The swivel of a one-inch caster is held together by this piece. Heights are from the top of the caster's mounting plate, negative downward.

- Plate: 1 mm steel, its centre between −2.4 and −3.4, with a 4.5 mm hole. Flat to a radius of 5.2 mm.
- Fork: 1 mm steel, its centre between −4.1 and −5.1, with a 6.4 mm hole. Flat to a radius of 6.8 mm. It must turn freely without end.
- Balls on a 9 mm radius carry the vertical load.
- The wheel stands 13.5 mm off the axis and pushes up with 7 N, so the fork tries to tilt.
- Free space under the fork: 4.5 mm, within a 6 mm radius.
- Permanent joint, indoor use.
- 20,000 a year.

The wheel pushes up outside the ball ring, so the fork's far side wants to drop. Something under the fork must hold it, with 7 × 4.5 / 13.75 = 2.3 N at the edge of a 9.5 mm head. A wide head keeps that force low and the fork's tilt small.

A shoulder rivet does this in one piece. Its 6 mm body turns in the fork's hole with 0.4 mm of play. The shoulder seats against the plate, so riveting can't squeeze the fork, and 0.2 mm stays free between fork and head. The 4.5 mm tail passes through the plate and is riveted over to 7 mm, with a dished end. It is drawn as riveted: made at 4.4 mm, it enters the 4.5 mm hole and swells to fill it.

The head is 1.8 mm thick and fits the space above the wheel. Cold-heading steel suits both steps: the head is upset and the tail extruded from wire, and the tail is still soft enough to rivet.

The part in CadQuery (millimetres):

```python
"""Kingpin. A shoulder rivet: its tail is set on the plate, and the fork turns between head and balls."""

import math
import cadquery as cq

CASTER_T = 1
RACE_R = 9
RACE_FLANK = 30
GROOVE_R = 1.7
BALL_D = 3
BALL_Z = -3.3
PLATE_CENTRE_R = 5.6
FORK_TOP = -4.1
KINGPIN_D, KINGPIN_HEAD, KINGPIN_TAIL_D, KINGPIN_SET, KINGPIN_DISH, KINGPIN_PLAY = 6, (9.5, 1.8), 4.5, (7, 1), (4.6, 0.5), 0.4


def tan(degrees):
    return math.tan(math.radians(degrees))


def race_corner(way):
    """Where the flanks of a race meet, on the sheet's middle plane: above the balls (way 1) or below them (-1)."""
    middle_r = GROOVE_R + CASTER_T / 2
    return RACE_R, BALL_Z + way * (BALL_D / 2 + CASTER_T / 2 + middle_r * (1 / math.cos(math.radians(RACE_FLANK)) - 1))


def kingpin_body():
    """The kingpin's half section, from the underside of its head up to the top of the plate's sunk centre."""
    (head_d, head_h), seat = KINGPIN_HEAD, FORK_TOP - CASTER_T - KINGPIN_PLAY / 2
    plate_z = race_corner(1)[1] - abs(PLATE_CENTRE_R - RACE_R) * tan(RACE_FLANK)
    return [(0, seat - head_h), (head_d / 2, seat - head_h), (head_d / 2, seat), (KINGPIN_D / 2, seat), (KINGPIN_D / 2, plate_z - CASTER_T / 2),
            (KINGPIN_TAIL_D / 2, plate_z - CASTER_T / 2), (KINGPIN_TAIL_D / 2, plate_z + CASTER_T / 2)]


body, (set_d, set_h), (dish_d, dish_depth) = kingpin_body(), KINGPIN_SET, KINGPIN_DISH
top = body[-1][1]
kingpin = (
    cq.Workplane("XZ")
    .polyline(body + [(set_d / 2, top), (set_d / 2, top + set_h), (dish_d / 2, top + set_h),
                      (dish_d / 2 - 2 * dish_depth, top + set_h - dish_depth), (0, top + set_h - dish_depth)])
    .close()
    .revolve(360, (0, 0, 0), (0, 1, 0))
)
kingpin = kingpin.edges(cq.selectors.RadiusNthSelector(0)).fillet(1)  # foot of the dish
kingpin = kingpin.faces(">Z").edges().fillet(0.6)  # both rims of the set tail
kingpin = kingpin.faces("<Z").edges().fillet(0.5)  # head

result = kingpin
```
